The lid of a mains-powered laboratory centrifuge has a steel frame. Design the outer cover that users see, grip and wipe with ethanol. It must not sustain a flame. Measure forward from the hinge line, up from the frame's underside and sideways from the centre plane.

- Two rails have 1.5 mm floors out to 144 mm, with 4.5 mm holes at 130 mm sideways, 22 and 226 mm forward.
- The rails' uprights, 119 mm sideways, are 27 mm high up to 47 mm forward, then fall to 12 mm at 318 mm.
- The hinge line is 19 mm up. A fixed housing wall stands 21.5 mm behind it, and the lid opens by 90 degrees.
- A 26 mm sight glass, 142 mm forward with its top 7 mm up, must be visible from above.
- The control panel begins 331 mm forward.
- With the lid locked, someone may pull up with 200 N at 328 mm forward.
- We need 4,000 a year.

A large visible cover with bosses and a curved top suits injection moulding at 4,000 a year. PC-ABS V0 is tough and self-extinguishing. The main wall is 2.5 mm, and the sides lean in by 2 mm over 39 mm so that the part leaves its mould.

Four bosses stand on the rails over their holes. Their blind pilot holes take self-tapping screws from below, so none shows on top. A 200 N pull at the front loads the front pair with 200 x (328 - 22) / (226 - 22) = 300 N, or 150 N each. At its thinnest a boss has 46 mm² of section, so it carries 3.2 MPa.

The back is open towards the hinge. The rear top edge swings at 19.8 mm from the hinge line and so passes the housing wall, 21.5 mm away.

Over the sight glass a funnel widens from 21 mm to about 33 mm at the top, which gives a slanting view. It also draws straight from the mould.

The model, in FreeCAD:

```python
"""Lid shell, drawn shut. The hinge line is at y = 142, forward is -y, and the frame's underside is at z = 221."""

import math

import FreeCAD as App
import Part
from FreeCAD import Vector

TOP = 254
CROWN_R = 3000
CROWN_Y = 110
LID_Z, LID_FRONT, LID_BACK, LID_HALF, LID_WALL = 221, -186, 156, 155, 2.5
GLASS_Z = 225
RAIL_T = 1.5
RAIL_BACK = 151
RAIL_SCREWS = [(x, y) for x in (-130, 130) for y in (-84, 120)]


def outline(points, z):
    """A closed wire at height z through (x, y) or (x, y, corner radius)."""
    corners = [Vector(p[0], p[1], z) for p in points]
    bends = []
    for i, p in enumerate(points):
        corner = corners[i]
        if len(p) == 2:
            bends.append([corner])
            continue
        radius = p[2]
        back = (corners[i - 1] - corner).normalize()
        ahead = (corners[(i + 1) % len(corners)] - corner).normalize()
        half_angle = back.getAngle(ahead) / 2
        reach = radius / math.tan(half_angle)
        middle = (back + ahead).normalize() * (radius / math.sin(half_angle) - radius)
        bends.append([corner + back * reach, corner + middle, corner + ahead * reach])

    edges = []
    for bend, following in zip(bends, bends[1:] + bends[:1]):
        if len(bend) == 3:
            edges.append(Part.Arc(*bend).toShape())
        edges.append(Part.LineSegment(bend[-1], following[0]).toShape())
    return Part.Wire(edges)


def both_sides(half):
    return half + [(-p[0], *p[1:]) for p in half[::-1] if p[0]]


def ball(centre, radius):
    """A sphere with its poles along x and its seam towards +y, clear of the lid."""
    sphere = Part.makeSphere(radius)
    turn = App.Rotation(Vector(0, 1, 0), 90) * App.Rotation(Vector(0, 0, 1), 90)
    sphere.Placement = App.Placement(Vector(*centre), turn)
    return sphere


def crown(inset):
    return ball((0, CROWN_Y, TOP - CROWN_R), CROWN_R - inset)


def lid_body(inset):
    def section(z, side, nose):
        front, half = LID_FRONT + nose + inset, LID_HALF - side - inset
        return outline(both_sides([(0, front - 1, 2000), (half, front + 4, 27 - inset), (half, 200 - inset)]), z)

    body = Part.makeLoft([section(LID_Z, 0, 0), section(260, 2, 12)], True)
    body = body.common(crown(inset))
    top = max(body.Faces, key=lambda f: f.CenterOfMass.z)
    body = body.makeFillet(5 - inset, [e for e in top.Edges if e.CenterOfMass.y < 190])
    return body.cut(ball((0, -CROWN_Y, TOP + CROWN_R - 9), CROWN_R + inset))  # the shallow dish


def behind_lid():
    points = [(RAIL_BACK, LID_Z - 6), (LID_BACK + 1, 258), (220, 258), (220, LID_Z - 6)]
    profile = Part.makePolygon([Vector(-200, y, z) for y, z in points + points[:1]])
    return Part.Face(profile).extrude(Vector(400, 0, 0))


boss_limit = lid_body(LID_WALL / 2)
bosses = []
for x, y in RAIL_SCREWS:
    base = Vector(x, y, LID_Z + RAIL_T)
    boss = Part.makeCone(8.4 / 2, 9.1 / 2, 35, base)
    boss = boss.cut(Part.makeCone(3.4 / 2, 2.7 / 2, 35, base))
    bosses.append(boss.common(boss_limit))

shell = lid_body(0).cut(lid_body(LID_WALL))
shell = shell.multiFuse(bosses)

# funnel down to the sight glass
funnel_base = Vector(0, 0, GLASS_Z + 3)
shell = shell.fuse(Part.makeCone(12.8, 17, 246 - funnel_base.z, funnel_base))
shell = shell.cut(Part.makeCone(10.5, 14.3, 245 - funnel_base.z, funnel_base))
shell = shell.cut(Part.makeCone(14.3, 24, 253 - 245, Vector(0, 0, 245)))

shell = shell.cut(behind_lid())

result = shell
Part.show(result)
```
